A 280 W suction turbine at the foot of a scrubber's column needs an enclosure that keeps its wet working air apart from its dry cooling air. Datum: the turbine's axis and the top of its foot plate.
- Foot plate: 122 mm in diameter, with four M5 threads at 53 mm radius, on the diagonals.
- Four 10 mm posts at 54 mm radius, front, rear, left and right, carry the column. This part carries none of it.
- Above: a steel flange, its underside 89 mm up. A 36 mm foam ring on the turbine's inlet must reach it.
- Turbine: a 70 mm fan case. A foam strip round it, 12 mm thick when free, 51 to 59 mm up, must be squeezed by about a quarter.
- Wet air leaves above the strip, to the rear; cooling air below it, to the front.
- A signal lead goes out through the top, 25 mm left and 10 behind the axis.
- Warm, damp air. 600 a year.

Warm, damp air beside a motor rules out ABS for me. Glass-filled PA6 keeps its shape there. The piece is a cup with a brim, moulded along its axis, with 3 mm walls and about 1 degree of draft.

At its foot the cup is 95.2 mm across, which leaves 1.4 mm to the posts. Notches in the 122 mm brim clear them by 0.5 mm. The inside is about 87 mm wide at the foam strip. That leaves it 8.6 mm, a squeeze of 28 percent.

The top ends 0.5 mm under the steel flange, so it never takes the column's load. A 38 mm opening lets the inlet's foam ring through, and a 7 mm hole the lead.

Six ports of 16 mm are drilled in a jig, because side holes would need slides in the mould. Four face the rear, 68 mm up, and give the wet air 804 mm². Two face forward, 37 mm up, for the cooling air.

The part in build123d (millimetres):

```python
"""Turbine housing. z is the turbine's axis, and the foot plate's top lies at z = 97; x is left, y the rear."""

import math
from build123d import *

CUT = Mode.SUBTRACT
HERE = Location()


def sin(a):
    return math.sin(math.radians(a))


def cos(a):
    return math.cos(math.radians(a))


def tan(a):
    return math.tan(math.radians(a))


def facing(origin, normal, x=None):
    """A place whose z looks along normal."""
    return Plane(origin, x_dir=x, z_dir=normal).location


def level(z):
    return Plane.XY.offset(z)


WALL = 3
BODY_Y = 18
FOOT_Z = (92, 97)
FOOT_D = 122
FOOT_SCREW_R = 53
TURBINE_R = 46
TURBINE_TOP = 186
COLUMN_POST, COLUMN_POST_R = (7, 10), 54  # four steel posts round the turbine carry the column
TURBINE_SEAL = (26, 36, 4)
PORT_HOLE = 16
EXHAUST_PORTS, COOLING_PORTS = (165, (130, 160, 200, 230)), (134, (-35, 35))  # z, and degrees from straight ahead
HEAD_LEAD = (25, 10)


def around(radius, angle, z, centre=BODY_Y):
    """The point at an angle from straight ahead, positive to the left."""
    return Vector(radius * sin(angle), centre - radius * cos(angle), z)


def looking(point, angle, rise=0):
    """A place that looks outward at that angle from straight ahead, x level."""
    return facing(point, (sin(angle) * cos(rise), -cos(angle) * cos(rise), sin(rise)), (cos(angle), sin(angle), 0))


def outline(corners):
    """A face from corners (x, y) or (x, y, radius)."""
    edges, ends = [], []
    for before, corner, after in zip([corners[-1], *corners], corners, [*corners[1:], corners[0]]):
        here, radius = Vector(corner[:2]), corner[2] if len(corner) > 2 else 0
        a, b = (Vector(before[:2]) - here).normalized(), (Vector(after[:2]) - here).normalized()
        half = a.get_angle(b) / 2
        ends.append([here + way * radius / tan(half) for way in (a, b)] if radius else [here, here])
        edges.append(radius and Edge.make_three_point_arc(ends[-1][0], here + (a + b).normalized() * (radius / sin(half) - radius), ends[-1][1]))
    lines = [Edge.make_line(a[1], b[0]) if (a[1] - b[0]).length > 1e-6 else 0 for a, b in zip(ends, [*ends[1:], ends[0]])]
    face = Face(Wire([e for pair in zip(edges, lines) for e in pair if e]))
    return face if face.normal_at().Z > 0 else -face


def peg(place, d, z0, z1, angle=0):
    """A cylinder along a place's z; with an angle it narrows from z0 to z1."""
    plane = Plane(place * Location((0, 0, z0), (180 * (z1 < z0), 0, 0)))
    return Solid.make_cone(d / 2, d / 2 - abs(z1 - z0) * tan(angle), abs(z1 - z0), plane) if angle else Solid.make_cylinder(d / 2, abs(z1 - z0), plane)


def bore(places, d, z0, z1, angle=0):
    """Holes in the part that is being built."""
    add([peg(place, d, z0, z1, angle) for place in places], mode=CUT)


def lathe(profile, arc=360):
    """The solid of revolution about z of corners (radius, z)."""
    return Solid.revolve(Plane.XZ * outline(profile), arc, Axis.Z)


def ring_of(count, radius, z=0, start=0):
    return [Pos(radius * cos(start + 360 * k / count), radius * sin(start + 360 * k / count), z) for k in range(count)]


FOOT_SCREWS = ring_of(4, FOOT_SCREW_R, FOOT_Z[1] + WALL, 45)
HOUSING_TOP = TURBINE_TOP - 0.5
HOUSING_PORTS = [looking(around(TURBINE_R + 2, a, z, 0), a) for z, angles in (EXHAUST_PORTS, COOLING_PORTS) for a in angles]


def turbine_housing_form(wall):
    top = HOUSING_TOP - wall
    return lathe([(0, FOOT_Z[1]), (TURBINE_R + 1.6 - wall, FOOT_Z[1]), (TURBINE_R - wall, top, 5 - wall), (0, top)])


drilled = True

with BuildPart() as housing:
    add(turbine_housing_form(0))
    add(peg(HERE, FOOT_D, FOOT_Z[1], FOOT_Z[1] + WALL))
    add(turbine_housing_form(WALL), mode=CUT)
    bore([Pos(0, 0, HOUSING_TOP)], TURBINE_SEAL[1] + 2, 0, -WALL)
    bore([Pos(*HEAD_LEAD, HOUSING_TOP)], 7, 0, -WALL)
    bore(FOOT_SCREWS, 5.5, 0, -WALL)
    with BuildSketch(level(FOOT_Z[1])):  # the brim is notched round the posts
        with PolarLocations(COLUMN_POST_R + 5, 4):
            SlotCenterToCenter(10, COLUMN_POST[1] + 1)
    extrude(amount=WALL, mode=CUT)
    if drilled:
        bore(HOUSING_PORTS, PORT_HOLE, 0, -8)

result = housing.part
```
